In a robot joint, this part carries the front bearing of the motor shaft and closes the reducer's grease room toward the motor. Measured from the reducer's back face, a 25 x 32 x 4 mm lip seal starts at 0 and a 25 x 37 x 7 mm ball bearing at 5 mm, the motor's windings begin at 26.5 mm, and the reducer's case, 142 mm across, is held by twelve M5 screws on a 132 mm circle, which run on into a shoulder of the 142 mm bore in the aluminium housing. The shaft turns at up to 3,000 rpm under a light axial preload of about 54 N, which presses the bearing toward the seal. At the joint's peak of 350 N m the reducer's wave generator thrusts the shaft the other way, toward the motor, with about 220 N, and a retaining ring on the shaft, 27.6 mm across and just ahead of the bearing, passes this thrust to the bearing. 240 are needed a year.

Bearing and seal must run true to the housing, so the part is a turned disc that pilots in the same bore as the reducer. It is aluminium 6061, and the housing is aluminium too, so the fit stays nearly the same when the joint warms. The web is 5 mm thick and 141.96 mm across, and the reducer's own twelve screws clamp it through 5.5 mm holes. A hub of 42 mm rises to 12 mm, well short of the windings, and leaves 2.5 mm of wall round the bearing. A 1 mm land parts the bearing from the seal. The bearing's seat and the rim are turned in one chucking, which keeps them concentric. The seat is 0.024 mm over size, and retaining compound holds the outer ring in it. The seat is open toward the motor, so the compound alone takes the thrust that way: 220 - 54 = 166 N on about 740 mm2, or 0.22 MPa, a small part of what it bears.

The part in build123d (millimetres):

```python
"""Front plate 32."""

import math
from types import SimpleNamespace as Sizes
from build123d import *

def polar(r, angle):
    return r * math.cos(math.radians(angle)), r * math.sin(math.radians(angle))


def circle_of(d, count, start=0):
    return [polar(d / 2, start + 360 * k / count) for k in range(count)]


CLEAR = {2: 2.4, 3: 3.4, 4: 4.5, 5: 5.5, 6: 6.6, 8: 9, 10: 11, 12: 13.5}
SLIP = 0.04  # play of a pilot, taken off the spigot
SEAT_PLAY = 0.024
LEAD_IN = 0.5
SHOULDER_OFFSET = 197
WRIST_OFFSET = 127.8
WRIST_RISE = 102.5
K150 = Sizes(d=150, pilot=145, circle=130, m=5, screw=16, recess=5.5, plate=7, gap=6, neck=115, entry=11, twist=9, locate=(4, 8))
K115 = Sizes(d=115, pilot=111, circle=99, m=4, screw=14, recess=4.5, plate=6, gap=5, neck=88, entry=9.5, twist=10, locate=(3, 6))
K85 = Sizes(d=85, pilot=82, circle=72, m=3, screw=10, recess=3.5, plate=4.5, gap=4, neck=62, entry=7.5, twist=11, locate=(2.5, 5))
K75 = Sizes(d=75, pilot=72, circle=62, m=3, screw=10, recess=3.5, plate=4.5, gap=4, neck=53, entry=7.5, twist=12, locate=(2.5, 5))
LARGE = Sizes(name="large", bearing="6805", journal=25, race=37, wide=7, inner=28.8, seal=(32, 4), nose_seal=(22, 28, 4), end=24, seat=32, bore=16, m=4,
              brake=(70, 18), brake_circle=60, brake_screw=25, discs={"Motor": 36, "Output": 32}, encoder_seats={"Motor": 22, "Output": 14}, groove=(22.9, 1.3), tube=(15, 1.5), bush=(17, 8), hub=34, hub_neck=20, hub_circle=27,
              board=100, board_flat=42, board_circle=80, notch=(96, 11), standoff=30, post=7, spread=1.5, wire=2.6, pole=5.08, mouth=4)
SMALL = Sizes(name="small", bearing="6802", journal=15, race=24, wide=5, inner=17.9, seal=(21, 3), nose_seal=(12, 18, 3), end=14, seat=20, bore=9, m=3,
              brake=(38, 12), brake_circle=32, brake_screw=16, discs={"Motor": 25, "Output": 20}, encoder_seats={"Motor": 12, "Output": 7}, groove=(13.4, 1.1), tube=(8, 1.5), bush=(10, 6), hub=22, hub_neck=11, hub_circle=17,
              board=66, board_flat=27, board_circle=52, notch=(60, 8), standoff=25, post=5, spread=1, wire=1.6, pole=3.5, mouth=3)
J32 = Sizes(name="32", kit=LARGE, out=K150, branch=K150, d=152, wall=4.5, face=101, side=SHOULDER_OFFSET - 101, rim=62.5, top=100, rib=4,
            seal=(130, 6), unit=142, unit_circle=132, unit_m=5, unit_count=12, unit_screw=45, unit_long=42, case=32, ring=110, ring_circle=100, flex=81,
            adapter=0, web=5, stator=(115, 46), rotor=(74, 28), floor=33, post_circle=130, ratio=100, rated=280, peak=350, speed=178, brake="large")
J25 = Sizes(name="25", kit=LARGE, out=K115, branch=K115, d=117, wall=4, face=69, side=70, rim=48.5, top=82, rib=3,
            seal=(100, 5), unit=110, unit_circle=102, unit_m=4, unit_count=12, unit_screw=35, unit_long=34, case=24, ring=85, ring_circle=77, flex=63,
            adapter=0, web=4, stator=(85, 36), rotor=(52, 24), floor=25, post_circle=96, ratio=80, rated=113, peak=178, speed=223, brake="elbow")
J17 = Sizes(name="17", kit=SMALL, out=K75, branch=K85, d=87, wall=3.5, face=WRIST_OFFSET - 45.5, side=54, rim=36.5, top=64, rib=2.5,
            seal=(62, 4), unit=80, unit_circle=74, unit_m=3, unit_count=12, unit_screw=30, unit_long=26.5, case=20, ring=60, ring_circle=54, flex=43,
            adapter=13, web=3, stator=(60, 36), rotor=(36, 26), floor=17, post_circle=70, ratio=120, rated=51, peak=70, speed=178, brake="small")
J14 = Sizes(name="14", kit=SMALL, out=K75, branch=K75, d=77, wall=3, face=WRIST_RISE - 45.5, side=45.5, rim=33, top=62, rib=2.5,
            seal=(62, 4), unit=70, unit_circle=64, unit_m=3, unit_count=8, unit_screw=25, unit_long=23.5, case=17, ring=50, ring_circle=44, flex=35,
            adapter=0, web=3, stator=(50, 24), rotor=(30, 16), floor=15, post_circle=60, ratio=100, rated=14, peak=36, speed=237, brake="wrist")
RIM_SLANT = 15
REAR_PLATE = 5
STATOR_LEDGE = 2
PILOT_DEPTH = 3
NOSE = Sizes(relief=6.5, tip=7.5, seal=8)
for j in (J32, J25, J17, J14):  # stations along each module's axis
    j.mouth = -j.face + j.out.plate + j.out.gap
    j.flange = j.out.plate + j.out.gap + j.seal[1] + 1.5 - PILOT_DEPTH
    j.ring_face = -j.face + j.flange + j.adapter
    j.nose = -j.face + NOSE.tip
    j.unit_back = j.ring_face + j.unit_long
    j.wave_face = j.ring_face + 3
    j.front_bearing = j.unit_back + j.kit.seal[1] + 1
    j.stator_back = j.floor - STATOR_LEDGE
    j.rotor_back = j.stator_back - (j.stator[1] - j.rotor[1]) / 2
    j.deck = j.floor + REAR_PLATE
    j.rear_bearing = j.deck - 3 - j.kit.wide
    j.brake_back = j.deck + j.kit.brake[1]
    j.shaft_end = j.brake_back + 4
    j.board = j.deck + j.kit.standoff
    j.room = j.d / 2 - j.wall
    j.channel = j.stator[0] / 2 + 4
    j.side_face = Pos(j.side, 0, 0) * Rot(0, 90, 0)
    j.rim_plane = Plane(Pos(0, 0, j.rim) * Rot(0, -RIM_SLANT, 0))


class R(float):
    """Marks a corner of an outline as rounded; a plain number chamfers it."""


def top(z):
    return Plane.XY.offset(z)


def outline(points, plane=Plane.XY):
    with BuildSketch(plane) as sketch:
        area = sum(a[0] * b[1] - a[1] * b[0] for a, b in zip(points, [*points[1:], points[0]]))
        Polygon(*[p[:2] for p in points][:: 1 if area > 0 else -1], align=None)
        for x, y, size in (p for p in points if len(p) == 3):
            corner = sketch.vertices().sort_by_distance((x, y, 0))[0]
            (fillet if isinstance(size, R) else chamfer)(corner, float(size))
    return sketch.sketch


def turned(points, mode=Mode.ADD):
    """Revolves (radius, z) points about z."""
    revolve(outline(points, Plane.XZ), Axis.Z, mode=mode)


def drilled(plane, spots, d, depth):
    with Locations(*[plane.location * Pos(x, y, -depth / 2) for x, y in spots]):
        Cylinder(d / 2, depth, mode=Mode.SUBTRACT)


def unit_spots(j):
    return circle_of(j.unit_circle, j.unit_count, 180 / j.unit_count)


j = J32

kit, r = j.kit, (j.unit - SLIP) / 2
seat, land, race = j.front_bearing - j.unit_back, kit.inner / 2 + 0.7, (kit.race + SEAT_PLAY) / 2
with BuildPart() as part:
    turned([(kit.seal[0] / 2, 0, 0.3), (r, 0, 0.3), (r, j.web, LEAD_IN), (kit.race / 2 + 2.5, j.web), (kit.race / 2 + 2.5, seat + kit.wide, LEAD_IN),
            (race, seat + kit.wide, 0.3), (race, seat), (land, seat), (land, kit.seal[1]), (kit.seal[0] / 2, kit.seal[1])])
    drilled(top(j.web), unit_spots(j), CLEAR[j.unit_m], j.web)

result = part.part
```
